- One pole of a patrol robot's charging contact. A sprung contact in the dock lands on it and slides a little, several times a day.
- It lies in a plastic pocket 88.4 × 21.4 mm, corner radius 3.7, 8.5 mm deep. Datum: centre of the pocket's floor.
- Its face must stand 0.5 to 1.5 mm proud of the plastic, with no holes or screw heads in it.
- Behind the floor: holes of 4.5 mm at 28 mm to either side, through 4.5 mm of plastic in all, and a 20 mm opening at the centre for a ring terminal with a 4.3 mm eye.
- Current 8 A at 29 V. Occasional rain.
- Yearly need: 240.

The face must stay whole, so everything fastens from behind into blind threads, and that sets the thickness. Plate of 9.53 mm takes M4 threads 6.6 mm deep in holes 7.7 mm deep, and still leaves 1.8 mm of metal under the face, or 0.8 mm at the tip of the drill's point, which goes 1 mm deeper. It also brings the face 1 mm proud of the 8.5 mm pocket.

Two threads, 28 mm either side of centre, hold the strip; the middle one takes the terminal. The current therefore does not depend on the holding screws.

Brass C360 conducts well and taps cleanly. It is laser cut to 88 × 21 mm with 3.5 mm corners, which leaves 0.2 mm all round in the pocket. Tumbling takes off the cut edge that the dock's contact would catch on, and nickel plating keeps the face from tarnishing in the wet.

The model, in FreeCAD:

```python
"""Contact strip."""

import FreeCAD as App
import Part
from FreeCAD import Vector

STRIP = (88, 21)
STRIP_T = 9.53
STRIP_R = 3.5
STRIP_SCREW_X = 28


def drilling(at, d, depth, tap, tap_depth):
    """A drilled hole: where it starts, its size and depth, and its thread."""
    before = 0.3
    core = Part.makeCylinder(d / 2, depth, at)
    thread = Part.makeCylinder(tap / 2, tap_depth + before, at - Vector(0, 0, before))
    return core.fuse(thread)


CONTACT_STRIP_HOLES = [drilling(Vector(x, 0, 0), 3.3, 7.7, 4, 6.6) for x in (-STRIP_SCREW_X, 0, STRIP_SCREW_X)]

length, width = STRIP
strip = Part.makeBox(length, width, STRIP_T, Vector(-length / 2, -width / 2, 0))
corners = [e for e in strip.Edges if e.BoundBox.ZLength > STRIP_T / 2]
strip = strip.makeFillet(STRIP_R, corners)
for hole in CONTACT_STRIP_HOLES:
    strip = strip.cut(hole)

result = strip
Part.show(result)
```
